Please design the piece that fixes a small boat's thruster to the foot of its steering shaft. It works under water all day.

Heights are from the thruster's mounting pad, upward. The pad is 29 mm square with four M3 threads, 7 deep, on a 19 mm square. The shaft is 12 mm stainless and ends level with the pad. A 3 mm cross hole goes through it at 8 mm. A fixed boss, 32 mm across, begins at 15.8 mm; the thruster assembly must stop against it if pushed up, but turn freely otherwise.

Thrust is 45 N, 52 mm below the pad. A stalled servo twists the joint with 3.2 N m. The workshop must be able to take the thruster off with hand tools. Yearly need: 100.

A round flange with a reamed bore is turned from aluminium bar, then drilled for its screws and anodised black for life under water.

It is 15.5 mm high, which leaves 0.3 mm under the boss: free to turn, yet the first thing to touch. The long bore also holds the shaft well against tilting.

A 3 mm spring pin through flange and shaft carries the twist. At 3.2 N m each side of the shaft passes 3.2 / 0.012 = 267 N to it. Driving that pin out frees the thruster, which matters because the boss covers the screws.

At 36 mm across, the flange takes in the 19 mm square of screws. Their heads sink into 6 mm counterbores and seat 5 mm above the pad, so an M3 x 10 gets 5 mm of thread. The thrust's 45 x 52 = 2.3 N m pulls about 60 N on each of two screws. The pin passes midway between the counterbores.

The part in CadQuery (millimetres):

```python
"""Thruster flange."""

import cadquery as cq

CLEAR = {3: 3.4, 4: 4.5, 5: 5.5}  # clearance holes
SHAFT_D = 12
HUB_CHAMFER = 0.5
SPRING_PIN_D = 3
FLANGE_D = 36
FLANGE_H = 15.5
FLANGE_SEAT = 5
FLANGE_CBORE_D = 6
PAD_BOLTS = 19
FLANGE_PIN_Z = 8

flange = (
    cq.Workplane("XY")
    .circle(FLANGE_D / 2)
    .extrude(FLANGE_H)
    .edges("%CIRCLE")
    .chamfer(HUB_CHAMFER)
    .faces(">Z")
    .workplane(origin=(0, 0, FLANGE_H))
    .hole(SHAFT_D)
    .faces(">Z")
    .workplane(origin=(0, 0, FLANGE_H))
    .rarray(PAD_BOLTS, PAD_BOLTS, 2, 2)
    .cboreHole(CLEAR[3], FLANGE_CBORE_D, FLANGE_H - FLANGE_SEAT)
)

spring_pin = (
    cq.Workplane("XZ", origin=(0, 0, FLANGE_PIN_Z))
    .circle(SPRING_PIN_D / 2)
    .extrude(FLANGE_D, both=True)
)

result = flange.cut(spring_pin)
```
